- Function: links a prosthetic foot's alignment pyramid to the leg's tube. Two settings are made here and locked: tilt, and toe-out about the tube.
- Datum: centre of the foot's dome, upward.
- Below: dome of 25 mm radius; pyramid 16 mm across its top at height 33, faces at 15 degrees, corners turned to 20 mm across. A flat block lies at height 12.5.
- Tilt wanted: 7 degrees in both directions at once, locked by four M8 set screws at 15 N m.
- Above: a steel tube, 29.96 mm outside, with 44.5 mm of straight length under a wider head.
- Loads: 168 N m of bending and 35 N m of twist at each step; rarely 500 N m of bending.
- The prosthetist must be able to read and repeat the toe-out.
- Worn under trousers, in sweat and salt.
- 300 a year.

Two joints meet here, so the piece is a receiver head with a slit sleeve on top, turned from one bar of stainless steel 420 and tempered to about 730 MPa.

**Head.** A hollow seat rides on the dome. The set screws' holes slope to meet the faces squarely, with about 6 mm of metal down to the rim. When the pyramid tilts both ways, its corners reach 30.9 mm across; four reliefs of 31.4 mm clear them.

**Sleeve.** It is 34 mm outside with a 30 mm bore, ground after tempering, so the screw spends little force on closing play. The tube rests on a shoulder at height 37 and is held over 30.5 mm. An M5 screw of class 12.9 through two lugs, 14 mm high, closes a 1.5 mm slit; tightened to 9 N m, I estimate 53 N m of grip. A class 8.8 screw won't do: it bears about 6 N m, which leaves 35 N m of grip and no margin over the twist. The class 12.9 screw needs a zinc-flake coat: bare, it rusts in sweat and salt, and electroplated, it can crack from hydrogen. The lugs' roots have 3.5 mm radii, since they carry the screw's pull, and the slit ends in a 5 mm hole. A short engraved line at the top is the index for the toe-out; the prosthetist marks the tube against it.

The model, in CadQuery:

```python
"""Tube clamp."""

from math import cos, radians, sin, sqrt, tan
import cadquery as cq

DOME_R = 25
PYRAMID_W = 16
PYRAMID_TOP = 33
PYRAMID_ANGLE = 15
RIM = 16.5
THROAT_D, THROAT_TOP = 24, 27.5  # narrow at the set screws, so that each has a diameter of thread
POCKET_D, POCKET_Z = 27, 31  # and wide above them, where the tilted pyramid needs room
RELIEF_ACROSS, RELIEF_D, RELIEF_TOP = 31.4, 10.5, 32  # between the screws the pyramid's corners have room to tilt both ways, and to lift out past two screws
SET_SCREW_D = 8
SET_SCREW_Z = 30  # 6 mm of metal lie between each tapped hole and the rim, and take the screws' hoop force
EDGE = 0.5
TUBE_D = 30
CLAMP_RIM_D, CLAMP_HEAD_D, CLAMP_FLATS, SLEEVE_D = 39.5, 44, 38.5, 34
CLAMP_HEAD, CLAMP_NECK, CLAMP_TOP, CLAMP_HEAD_R = 32, 36, 67.5, 3
CLAMP_SHOULDER = 37
LUG_X, LUG_Z, LUG_TIP, LUG_H, LUG_W = 19.5, 56, 25.5, 14, 20
LUG_R, LUG_BLEND, LUG_ROOT_R = 5, 3.5, 3.5
SLIT_W, SLIT_END_R, SLIT_END_X, SLIT_END_Z = 1.5, 20, 33, 52
SLIT_HOLE_D, SLIT_HOLE_Z = 5, 41.5  # the slit ends in a round hole
PINCH_D = 5
PINCH_CLEAR = 5.5
MARK_W, MARK_LENGTH, MARK_DEPTH = 1, 7, 0.3
SCREW_TURNS = (0, 90, 180, 270)


def on_dome(r):
    """Height of the dome, and of the seat that rides on it, at radius r."""
    return sqrt(DOME_R**2 - r**2)


def pyramid_half(z):
    return PYRAMID_W / 2 - (PYRAMID_TOP - z) * tan(radians(PYRAMID_ANGLE))


def receiver_cuts(flats, top):
    """Four flats on a receiver's head, four reliefs inside them, and the four tapped holes between them."""
    cuts = (
        cq.Workplane("XY")
        .polarArray(flats / 2 + DOME_R / 8, 45, 360, 4)
        .rect(DOME_R / 4, DOME_R * 1.1)
        .extrude(top)
    )
    reliefs = (
        cq.Workplane("XY")
        .polarArray((RELIEF_ACROSS - RELIEF_D) / 2, 45, 360, 4)
        .circle(RELIEF_D / 2)
        .extrude(RELIEF_TOP)
    )
    cuts = cuts.union(reliefs)
    tilt = radians(PYRAMID_ANGLE)  # each screw's tip bears squarely on the pyramid
    screw_plane = cq.Plane(
        origin=(pyramid_half(SET_SCREW_Z), 0, SET_SCREW_Z),
        xDir=(0, 1, 0),
        normal=(cos(tilt), 0, -sin(tilt)),
    )
    screw = cq.Workplane(screw_plane).circle(SET_SCREW_D / 2).extrude(DOME_R)
    for turn in SCREW_TURNS:
        cuts = cuts.union(screw.rotate((0, 0, 0), (0, 0, 1), turn))
    return cuts


def lug_outline():
    """The sleeve and its lug, seen along the tube."""
    return (
        cq.Workplane("XY")
        .circle(SLEEVE_D / 2)
        .extrude(CLAMP_TOP)
        .union(cq.Workplane("XY").box(2 * SLEEVE_D, LUG_W, CLAMP_TOP, centered=(False, True, False)))
        .edges("|Z")
        .edges("<X")
        .fillet(LUG_BLEND)
    )


r, bore_r, top, bottom = SLEEVE_D / 2, TUBE_D / 2, LUG_Z + LUG_H / 2, LUG_Z - LUG_H / 2
throat_r, pocket_r = THROAT_D / 2, POCKET_D / 2

# its roots spread the screw's pull over the sleeve
collar = (
    cq.Workplane("XZ")
    .moveTo(r - EDGE, CLAMP_NECK)
    .lineTo(r, CLAMP_NECK)
    .lineTo(r, bottom - LUG_ROOT_R)
    .tangentArcPoint((LUG_ROOT_R, LUG_ROOT_R))
    .lineTo(2 * r, bottom)
    .lineTo(2 * r, top)
    .lineTo(r + LUG_ROOT_R, top)
    .tangentArcPoint((-LUG_ROOT_R, LUG_ROOT_R))
    .lineTo(r, CLAMP_TOP - EDGE)
    .lineTo(r - EDGE, CLAMP_TOP - EDGE)
    .close()
    .revolve(360, (0, 0, 0), (0, 1, 0))
)

# nose
rounded = (
    cq.Workplane("XZ")
    .center(LUG_TIP / 2, LUG_Z)
    .rect(LUG_TIP, LUG_H)
    .extrude(r, both=True)
    .edges("|Y")
    .fillet(LUG_R)
)
nose = (
    cq.Workplane("XZ")
    .center(LUG_TIP - LUG_R + LUG_TIP / 2, LUG_Z)
    .rect(LUG_TIP, 2 * LUG_H)
    .extrude(r, both=True)
    .cut(rounded)
)
lug = collar.cut(nose).intersect(lug_outline())

# the turned body: rim, hollow seat, throat, pocket and sleeve, then the head with its rounded shoulder
seat_mid = (on_dome(RIM) + throat_r) / 2
clamp = (
    cq.Workplane("XZ")
    .moveTo(CLAMP_RIM_D / 2, RIM)
    .lineTo(on_dome(RIM), RIM)
    .threePointArc((seat_mid, on_dome(seat_mid)), (throat_r, on_dome(throat_r)))
    .lineTo(throat_r, THROAT_TOP)
    .lineTo(pocket_r, POCKET_Z)
    .lineTo(pocket_r, CLAMP_SHOULDER)
    .lineTo(bore_r, CLAMP_SHOULDER)
    .lineTo(bore_r, CLAMP_TOP - EDGE)
    .lineTo(bore_r + EDGE, CLAMP_TOP)
    .lineTo(r - EDGE, CLAMP_TOP)
    .lineTo(r, CLAMP_TOP - EDGE)
    .lineTo(r, CLAMP_NECK)
    .lineTo(CLAMP_HEAD_D / 2, CLAMP_HEAD)
    .close()
    .revolve(360, (0, 0, 0), (0, 1, 0))
    .edges(cq.selectors.NearestToPointSelector((0, 0, CLAMP_HEAD)))
    .fillet(CLAMP_HEAD_R)
)
clamp = clamp.union(lug).cut(receiver_cuts(CLAMP_FLATS, CLAMP_NECK))

# slit
slit = (
    cq.Workplane("XZ")
    .center(SLIT_END_X, CLAMP_TOP)
    .slot2D(2 * (CLAMP_TOP - SLIT_END_Z) + 2 * SLIT_END_R, 2 * SLIT_END_R, 90)
    .extrude(SLIT_W / 2, both=True)
)
slit_hole = cq.Workplane("YZ", origin=(0, 0, SLIT_HOLE_Z)).circle(SLIT_HOLE_D / 2).extrude(SLEEVE_D)
clamp = clamp.cut(slit).cut(slit_hole)

# clearance in the lug at +Y, thread in the one at -Y
pinch = cq.Workplane("XZ", origin=(LUG_X, 0, LUG_Z))
clamp = clamp.cut(pinch.circle(PINCH_CLEAR / 2).extrude(-LUG_W))
clamp = clamp.cut(pinch.circle(PINCH_D / 2).extrude(LUG_W))

# index mark for the toe-out
mark = (
    cq.Workplane("XZ", origin=(0, -(r - MARK_DEPTH), CLAMP_TOP))
    .slot2D(2 * MARK_LENGTH + MARK_W, MARK_W, 90)
    .extrude(1)
)

result = clamp.cut(mark)
```
